- Job: the carrier of a 31 g toy quadcopter, glowing from lamps in its nose and tail.
- Datum: floor under the middle, z up, mm.
- Motors: 6 mm cans, z 4 to 19, at (±20.3, ±27.8). Propellers of 34.4 mm turn above z 20.4: those at (20.3, -27.8) and (-20.3, 27.8) clockwise from above, marked with one pip, the others anticlockwise, with two.
- Top cover: 84.5 x 100, corner radius 22.5, meets it at z 21. Six 1.4 mm screws from below at (±36, ±11) and (2.2, ±37.4) enter the cover's bosses at z 19.1.
- Board: underside at z 20, screws at (17.9, 6.1) and (-17.9, -6.1), 1.2 mm locating holes at (0, ±14).
- Belly: meets it at z 17 and holds each motor's lower end in a pod. Lead channels 3.8 wide run inward from each motor at 48° to x. Screws lie 6.4 outward on the same lines, and at (-30.4, 4.5) and (37, -4.5).
- Through its floor pass the motors' plugs, a switch at (-24, 0) and the battery's socket at (19.5, -1.5).
- Battery: 30 x 17 x 7.5, its top at z 17 under the middle. The frame stops its +x end.
- Lamps: 3 mm, along the y axis at z 19.9, from 30.6 to 35.8 either way. The cover's two light windows, at (±33.4, 0), have their undersides at z 22.6. Posts on the frame back both.
- Loads: 14 g lift and 0.66 mN m at each motor; 1 m drops.
- 200,000 a year.

The frame has to hold four motors in the air stream and pass light. Natural PP does the second, and it bends before it breaks. I injection mould it with a 0.7 mm skin, opening along the motors' axes.

Ducts of 36 mm leave the blades 0.8 mm. In each, a 7.8 mm collar grips the top 4 mm of the can on three crush ribs, 0.1 mm tight a side, up to a shoulder.

Three struts 1.1 mm wide carry the collar. The two free ones are 4.4 mm deep at the collar and 2 mm at the duct, since a sideways knock on the motor's lower end bends them most at the collar. The third lies over the lead channel and has a 2.8 mm roof. The collar's skirt straddles the channel, which stops the belly's pod from turning.

Wells 1.4 mm deep sink the cover's screw heads. Posts, two bosses and two pins seat the board. Windows in the floor let the motors' plugs, the switch and the cell's socket through.

The part in FreeCAD (millimetres):

```python
"""Lower frame."""

import math
import FreeCAD as App
import Part
from FreeCAD import Vector

LENGTH, WIDTH, CORNER_R = 100, 84.5, 22.5
BAND = 0.2  # the milky frame stands out beyond the shell
ROTOR_X, ROTOR_Y = 20.3, 27.8
DUCT_R = 18
ARM_ANGLE = 48
WINDOW_TIP, WINDOW_BASE, WINDOW_HALF = 38.7, 46.3, 13
WINDOW_TIP_R, WINDOW_CORNER_R = 5, 0.9
WEB_X, WEB_Y, WEB_SIZE, WEB_ANGLE = 8, 42.2, (8, 2.6), 34  # where the window's wall runs into the duct's
SLOT_INNER, SLOT_OUTER = (19.1, 1.15), (25.8, 0.65)  # y and radius of the tapered slot's ends
BASE_Z = 17
SEAM_Z = 21
DECK_Z = 24
WALL = 0.7
BELLY_WALL = 0.75
DRAFT = 1
FLOOR_Z, CEILING_Z = BASE_Z + WALL, DECK_Z - WALL
FRAME_EDGE_R, ROOT_R = 2, 0.25
CRUSH, CRUSH_RIB_D, SEAT_PLAY = 0.1, 0.6, 0.05  # a side: press fits grip on narrow ribs that flatten, in a seat with play
PIP_H = 0.25
MOTOR_D = 6
MOTOR_L = 15
MOTOR_Z = 4
MOTOR_TOP = MOTOR_Z + MOTOR_L
MOTOR_SEAT_D = MOTOR_D + 2 * SEAT_PLAY
COLLAR_D, COLLAR_HOLE_D, COLLAR_Z, COLLAR_PLAY = 7.8, 3, 15, 0.1
STRUT_W, ROOF_W, EAR_AT, EAR_D = 1.1, 2.8, 6.4, 3.9
STRUT_TOP, STRUT_KEEL_AT, EAR_T = (19.4, 19), 6, 0.9  # heights at the collar and at the duct; the keel rises from that radius
HAND_PIP_AT, HAND_PIP_D, HAND_PIP_PITCH = (29.4, 8.8), 1.2, 2.4  # on the frame's floor, as many beside each duct as its propeller has
PILOT_D, CLEAR_D, BOSS_D, LEAD_IN = 1.1, 1.6, 2.9, 0.2
SIDE_SCREWS = [(x, y) for x in (-36, 36) for y in (-11, 11)]
END_SCREW_X = 2.2
END_SCREW_Y = 37.4
END_SCREWS = [(END_SCREW_X, -END_SCREW_Y), (END_SCREW_X, END_SCREW_Y)]
KEY_X, KEY_Y, KEY_L = -1.7, 37.7, 3.2  # ribs on which the end bosses of a shell that is turned round would stand
WELL_D, WELL_Z = 3.1, 18.4
BAY_X = 3.3
BAY_L = 63
BAY_W = 19.4
LUG_OUT = 2.2
LUG_Y = 4.5
LUG_BOSS_H = 3.8
LUGS = [(BAY_X + side * (BAY_L / 2 + LUG_OUT), -side * LUG_Y) for side in (-1, 1)]
WAIST_Y = 16.6
CHANNEL_W = 3.8
BOARD_Z = 20
BOARD_SCREWS, BOARD_BOSS_Z = [(17.9, 6.1), (-17.9, -6.1)], 16.2
BOARD_PINS = [(0, -14), (0, 14)]
BOARD_PIN_D = 1
BOARD_RESTS, REST_D, REST_GAP = [(0, -4.6), (0, 4.6), (24.2, -4), (-19.4, 5)], 1.4, 0.1
LEAD_WINDOW_AT, LEAD_WINDOW_X = 19.2, 1.6  # the motors' plugs come up through the frame's floor
SWITCH_X = -24
THROW = 2
SLIDER_FLANGE = (4.6, 9)
SLIDER_PLAY = 0.3
LAMP_Y = 30.6
LAMP_Z = 19.9
LAMP_D = 3
LAMP_L = 5.2
LENS_X = 33.4
LENS_POST_D = 1.4
LENS_POST_Y = 3.2
CELL = (30, 17, 7.5)
CELL_PLAY, CELL_STOP, CELL_STOP_Y = 0.25, (0.9, 7, 5.5), -4
CELL_STOP_X = CELL[0] / 2 + CELL_PLAY + CELL_STOP[0] / 2
BT2 = dict(section=(3.6, 5.6), grip=4.5, nose=5, socket=8, pitch=2, wall=0.5)  # BT2.0 cell connector; its housing's sizes are estimates
CELL_LEAD_D = 1.5
CELL_LEAD_BEND = 4.5
CELL_LEAD_HOLES = [(17.3, -CELL_LEAD_BEND), (20.3, -CELL_LEAD_BEND)]  # plus, minus
ROTORS = [
    ("front left", ROTOR_X, -ROTOR_Y, 180 - ARM_ANGLE, -1, 30),
    ("front right", -ROTOR_X, -ROTOR_Y, ARM_ANGLE, 1, 50),
    ("rear right", -ROTOR_X, ROTOR_Y, -ARM_ANGLE, -1, 88),
    ("rear left", ROTOR_X, ROTOR_Y, 180 + ARM_ANGLE, 1, 106),
]
UP = Vector(0, 0, 1)
ARMS = [App.Placement(Vector(x, y, 0), App.Rotation(UP, heading)) for _, x, y, heading, _, _ in ROTORS]
PIPS = {-1: 1, 1: 2}
ENDS = [App.Placement(Vector(0, 0, 0), App.Rotation(UP, turn)) for turn in (0, 180)]
SLOPE = math.tan(math.radians(DRAFT))


def placed(shape, places):
    return [shape.transformed(place.toMatrix()) for place in places]


def spread(shape, points):
    return [shape.translated(Vector(x, y, 0)) for x, y in points]


def polygon(points):
    return Part.makePolygon(points + points[:1])


def belt(plan, z, grow=0):
    """The line at height z round a plan, which is a list of its corners' circles (x, y, r), counterclockwise."""
    normals = []
    for (x0, y0, r0), (x1, y1, r1) in zip(plan, plan[1:] + plan[:1]):
        dx, dy = x1 - x0, y1 - y0
        normals.append(math.atan2(dy, dx) - math.acos((r0 - r1) / math.hypot(dx, dy)))
    arcs = []
    for i, (x, y, r) in enumerate(plan):
        start = normals[i - 1]
        end = start + (normals[i] - start) % (2 * math.pi)
        arcs.append(Part.makeCircle(r + grow, Vector(x, y, z), UP, math.degrees(start), math.degrees(end)))
    edges = []
    for arc, following in zip(arcs, arcs[1:] + arcs[:1]):
        edges += [arc, Part.makeLine(arc.Vertexes[-1].Point, following.Vertexes[0].Point)]
    return Part.Wire(edges)


def filleted(points, radii):
    """The plan of a polygon with rounded corners."""
    corners = [Vector(x, y, 0) for x, y in points]
    plan = []
    for i, r in enumerate(radii):
        a = (corners[i - 1] - corners[i]).normalize()
        b = (corners[(i + 1) % len(corners)] - corners[i]).normalize()
        centre = corners[i] + (a + b).normalize() * (2 * r / (a - b).Length)
        plan.append((centre.x, centre.y, r))
    return plan


def plate(plan, z, thickness):
    return Part.Face(belt(plan, z)).extrude(Vector(0, 0, thickness))


def drafted(plan, z_root, z_end, angle=DRAFT):
    """The plan, extruded from z_root to z_end, narrowing by the draft."""
    inset = math.tan(math.radians(angle)) * abs(z_end - z_root)
    return Part.makeLoft([belt(plan, z_root), belt(plan, z_end, -inset)], True, True)


def rounded(length, width, r):
    x, y = length / 2 - r, width / 2 - r
    return [(x, -y, r), (x, y, r), (-x, y, r), (-x, -y, r)]


def turned(profile):
    return Part.Face(profile).revolve(Vector(0, 0, 0), UP, 360)


def post(d, z_root, z_end, tip=0, root=0):
    """A round boss, pin or well that narrows from its root by the draft; tip is a lead-in at its end, root a radius at its foot."""
    way = math.copysign(1, z_end - z_root)
    toe = Vector(d / 2 + root, 0, z_root)
    heel = Vector(d / 2 - SLOPE * root, 0, z_root + way * root)
    r_end = d / 2 - SLOPE * abs(z_end - z_root)
    points = [heel]
    if tip:
        points.append(Vector(r_end + SLOPE * tip, 0, z_end - way * tip))
    points += [Vector(r_end - tip, 0, z_end), Vector(0, 0, z_end), Vector(0, 0, z_root), toe]
    profile = Part.makePolygon(points)
    if root:
        # The foot's arc leaves the floor at a tangent
        half_turn = math.atan(1 / (1 + SLOPE))
        r = root * (1 + (1 + SLOPE) ** 2) / 2
        middle = toe + Vector(-r * math.sin(half_turn), 0, way * r * (1 - math.cos(half_turn)))
        profile = Part.Wire(profile.Edges + [Part.Arc(toe, middle, heel).toShape()])
    return turned(profile)


def bore(d, z_mouth, z_end, lead_in=LEAD_IN, angle=0):
    """A hole with a lead-in at its mouth; d is its size at the end, from which it widens by the draft angle."""
    way = math.copysign(lead_in, z_end - z_mouth)
    r = d / 2 + math.tan(math.radians(angle)) * (abs(z_end - z_mouth) - lead_in)
    points = [(0, z_mouth), (r + lead_in, z_mouth), (r, z_mouth + way), (d / 2, z_end), (0, z_end)]
    return turned(polygon([Vector(x, 0, z) for x, z in points]))


def crush_ribs(d, z_root, z_end, count=3, start_angle=0, rib_d=CRUSH_RIB_D, crush=CRUSH):
    """Round ribs that a part of size d flattens as it is pressed in from z_end."""
    r, tip = rib_d / 2, rib_d / 3
    way = math.copysign(tip, z_end - z_root)
    points = [(0, z_root), (r, z_root), (r, z_end - way), (r - tip, z_end), (0, z_end)]
    rib = turned(polygon([Vector(x, 0, z) for x, z in points]))
    at = (d + rib_d) / 2 - crush
    angles = [math.radians(start_angle + i * 360 / count) for i in range(count)]
    return spread(rib, [(at * math.cos(a), at * math.sin(a)) for a in angles])


def outline(inset):
    return rounded(WIDTH - 2 * inset, LENGTH - 2 * inset, CORNER_R - inset)


def end_window(grow=0):
    points = [(0, WINDOW_TIP), (WINDOW_HALF, WINDOW_BASE), (-WINDOW_HALF, WINDOW_BASE)]
    plan = filleted(points, [WINDOW_TIP_R, WINDOW_CORNER_R, WINDOW_CORNER_R])
    return [(x, y, r + grow) for x, y, r in plan]


def tapered_slot(grow=0):
    return [(0, y, r + grow) for y, r in (SLOT_INNER, SLOT_OUTER)]


def waist(flat_at, y):
    """Half the width, at y, between slanted sides that stand square to the arms, flat_at from the rotors' axes."""
    c, s = math.cos(math.radians(ARM_ANGLE)), math.sin(math.radians(ARM_ANGLE))
    reach = ROTOR_X * c + ROTOR_Y * s - flat_at
    return (reach - y * s) / c


def duct_walls(z_root):
    """The walls round the ducts and end windows, from the floor to the seam, not yet hollow."""
    walls = placed(post(2 * (DUCT_R + WALL + 0.1), z_root, SEAM_Z, root=ROOT_R), ARMS)
    walls += placed(drafted(end_window(WALL + 0.1), z_root, SEAM_Z), ENDS)
    web = drafted(rounded(*WEB_SIZE, WALL / 2), z_root, SEAM_Z)
    for side in (-1, 1):
        place = App.Placement(Vector(side * WEB_X, WEB_Y, 0), App.Rotation(UP, side * WEB_ANGLE))
        walls += placed(web, [end * place for end in ENDS])
    return walls[0].multiFuse(walls[1:]).removeSplitter()


def openings(z_face):
    """The ducts and end windows, from an outer face to the seam."""
    height = SEAM_Z - z_face
    r_seam = DUCT_R + height * math.tan(math.radians(0.6 * DRAFT))
    duct = Part.makeCone(DUCT_R, r_seam, height, Vector(0, 0, z_face))
    return placed(duct, ARMS) + placed(drafted(end_window(), z_face, SEAM_Z, -0.6 * DRAFT), ENDS)


def frame_skin(inset=0):
    skin = drafted(outline(inset - BAND), SEAM_Z, BASE_Z + inset)
    rim = [e for e in skin.Edges if abs(e.CenterOfMass.z - BASE_Z - inset) < 1e-3]
    return skin.makeFillet(FRAME_EDGE_R - inset, rim)


def strut(keel_z):
    """A blade from the collar to the duct's wall, deepest at the collar, where a knock on the foot bends it most."""
    inner, outer = COLLAR_D / 2 - WALL, DUCT_R + WALL / 2
    slope = math.tan(math.radians(0.6 * DRAFT))
    half = [(STRUT_W / 2 - slope * abs(z - BASE_Z), z) for z in (COLLAR_Z, BASE_Z, STRUT_TOP[0])]
    section = [Vector(inner, y, z) for y, z in half] + [Vector(inner, -y, z) for y, z in reversed(half)]
    blade = Part.Face(polygon(section)).extrude(Vector(outer - inner, 0, 0))
    side = [(inner, keel_z), (STRUT_KEEL_AT, keel_z), (DUCT_R - WALL, BASE_Z), (outer, BASE_Z), (outer, STRUT_TOP[1]), (inner, STRUT_TOP[0] - 0.05)]
    profile = Part.Face(polygon([Vector(x, -STRUT_W, z) for x, z in side]))
    return blade.common(profile.extrude(Vector(0, 2 * STRUT_W, 0))).removeSplitter()


def motor_mount():
    """The collar that holds a motor's nose, on three struts, with the roof of the leads' channel and the ear for the belly's screw."""
    collar = post(COLLAR_D, BASE_Z, MOTOR_TOP + WALL, tip=0.3)
    skirt = post(COLLAR_D, BASE_Z, COLLAR_Z)
    struts = [strut(BASE_Z)]
    struts += [strut(COLLAR_Z).rotated(Vector(0, 0, 0), UP, angle) for angle in (120, 240)]
    roof = Part.makeBox(DUCT_R + WALL / 2, ROOF_W, WALL, Vector(0, -ROOF_W / 2, BASE_Z))
    ear = plate([(-EAR_AT, 0, EAR_D / 2), (0, 0, EAR_D / 2)], BASE_Z, EAR_T)
    ear = ear.cut(Part.makeCylinder(CLEAR_D / 2, EAR_T, Vector(-EAR_AT, 0, BASE_Z)))
    mount = collar.multiFuse([skirt, roof, ear] + struts).removeSplitter()
    mount = mount.cut(bore(MOTOR_SEAT_D, COLLAR_Z, MOTOR_TOP, 0.25, 0.6 * DRAFT))
    mount = mount.multiFuse(crush_ribs(MOTOR_D, MOTOR_TOP, COLLAR_Z + 0.4, start_angle=60)).removeSplitter()
    mount = mount.cut(Part.makeCylinder(COLLAR_HOLE_D / 2, WALL, Vector(0, 0, MOTOR_TOP)))
    # The collar's skirt straddles the belly's channel, which clocks the pod
    gap = CHANNEL_W + 2 * COLLAR_PLAY
    return mount.cut(Part.makeBox(COLLAR_D, gap, BASE_Z - COLLAR_Z, Vector(0, -gap / 2, COLLAR_Z)))


def floor_windows():
    """For the motors' plugs, the switch with its slider, and the cell's socket, whose leads are steadied in two notches."""
    (plus_x, lead_y), (minus_x, _) = CELL_LEAD_HOLES
    notch = CELL_LEAD_D + 0.3
    near, far = BAY_W / 2, WAIST_Y - BELLY_WALL
    points = [(LEAD_WINDOW_X, near), (waist(LEAD_WINDOW_AT, near), near), (waist(LEAD_WINDOW_AT, far), far), (LEAD_WINDOW_X, far)]
    window = plate(filleted(points, [0.6] * 4), BASE_Z, WALL)
    windows = placed(window, ENDS) + placed(window.mirror(Vector(0, 0, 0), Vector(1, 0, 0)), ENDS)

    switch = rounded(SLIDER_FLANGE[0] + 2 * SLIDER_PLAY, SLIDER_FLANGE[1] + THROW + 2 * SLIDER_PLAY, 0.8)
    windows += spread(plate(switch, BASE_Z, WALL), [(SWITCH_X, 0)])

    r = notch / 2
    left, front = plus_x - r, lead_y + r
    right, back = left + BT2["section"][1] + 0.6, front + BT2["section"][0] + 0.6
    edges = Part.makePolygon([Vector(x, y, BASE_Z) for x, y in (
        (minus_x + r, lead_y), (minus_x + r, front), (right, front), (right, back), (left, back), (left, lead_y))]).Edges
    edges.append(Part.Arc(Vector(left, lead_y, BASE_Z), Vector(plus_x, lead_y - r, BASE_Z), Vector(plus_x + r, lead_y, BASE_Z)).toShape())
    edges += Part.makePolygon([Vector(x, y, BASE_Z) for x, y in (
        (plus_x + r, lead_y), (plus_x + r, front), (minus_x - r, front), (minus_x - r, lead_y))]).Edges
    edges.append(Part.Arc(Vector(minus_x - r, lead_y, BASE_Z), Vector(minus_x, lead_y - r, BASE_Z), Vector(minus_x + r, lead_y, BASE_Z)).toShape())
    windows.append(Part.Face(Part.Wire(edges)).extrude(Vector(0, 0, WALL)))
    return windows


frame = frame_skin().cut(frame_skin(WALL))
frame = frame.fuse(duct_walls(FLOOR_Z)).removeSplitter()

# Wells for the body screws
for places, root in ((SIDE_SCREWS, ROOT_R), (END_SCREWS, 0)):
    frame = frame.multiFuse(spread(post(WELL_D + 2 * WALL, FLOOR_Z, WELL_Z + WALL, root=root), places)).removeSplitter()
    frame = frame.cut(spread(post(WELL_D, BASE_Z, WELL_Z), places))
    frame = frame.cut(spread(bore(CLEAR_D, WELL_Z, WELL_Z + WALL), places))
key = drafted(rounded(WALL + 0.1, KEY_L, 0.3), FLOOR_Z, SEAM_Z - REST_GAP, 0.6 * DRAFT)
frame = frame.multiFuse(spread(key, [(KEY_X, -KEY_Y), (KEY_X, KEY_Y)])).removeSplitter()
frame = frame.cut(openings(BASE_Z))
frame = frame.multiFuse(placed(motor_mount(), ARMS)).removeSplitter()
frame = frame.cut(floor_windows() + placed(plate(tapered_slot(0.35), BASE_Z, WALL), ENDS))

# Bosses for the belly's lugs
frame = frame.multiFuse(spread(post(BOSS_D, FLOOR_Z, BASE_Z + LUG_BOSS_H, root=ROOT_R), LUGS)).removeSplitter()
frame = frame.cut(spread(bore(PILOT_D, BASE_Z, BASE_Z + LUG_BOSS_H), LUGS))

# Rests, bosses and pins for the board
frame = frame.multiFuse(
    spread(post(REST_D, FLOOR_Z, BOARD_Z, root=ROOT_R), BOARD_RESTS)
    + spread(post(BOSS_D, FLOOR_Z, BOARD_Z, root=ROOT_R), BOARD_SCREWS)
    + spread(post(BOSS_D, BASE_Z, BOARD_BOSS_Z), BOARD_SCREWS)
).removeSplitter()
frame = frame.cut(spread(bore(PILOT_D, BOARD_Z, BOARD_BOSS_Z), BOARD_SCREWS))
frame = frame.multiFuse(spread(post(BOARD_PIN_D + 0.8, FLOOR_Z, BOARD_Z, root=ROOT_R), BOARD_PINS))
frame = frame.multiFuse(spread(post(BOARD_PIN_D, BOARD_Z, SEAM_Z, tip=LEAD_IN), BOARD_PINS)).removeSplitter()

# Posts behind the light windows and under the lamps, and the cell's end stop
posts = spread(post(LENS_POST_D, FLOOR_Z, CEILING_Z - WALL, root=ROOT_R), [(side * LENS_X, side * LENS_POST_Y) for side in (-1, 1)])
posts += spread(post(REST_D, FLOOR_Z, LAMP_Z - LAMP_D / 2), [(0, side * (LAMP_Y + LAMP_L / 2)) for side in (-1, 1)])
stop = drafted(rounded(*CELL_STOP[:2], 0.3), BASE_Z, BASE_Z - CELL_STOP[2], 0.6 * DRAFT)
posts += spread(stop, [(CELL_STOP_X, CELL_STOP_Y)])
frame = frame.multiFuse(posts).removeSplitter()

# The marks of the propellers' hands
pips = []
for _, x, y, _, hand, _ in ROTORS:
    pip_x, pip_y = math.copysign(HAND_PIP_AT[0], x), math.copysign(HAND_PIP_AT[1], y)
    row = [(pip_x + (i - (PIPS[hand] - 1) / 2) * HAND_PIP_PITCH, pip_y) for i in range(PIPS[hand])]
    pips += spread(post(HAND_PIP_D, FLOOR_Z, FLOOR_Z + 2 * PIP_H, tip=LEAD_IN), row)
frame = frame.multiFuse(pips).removeSplitter()

result = frame
Part.show(result)
```
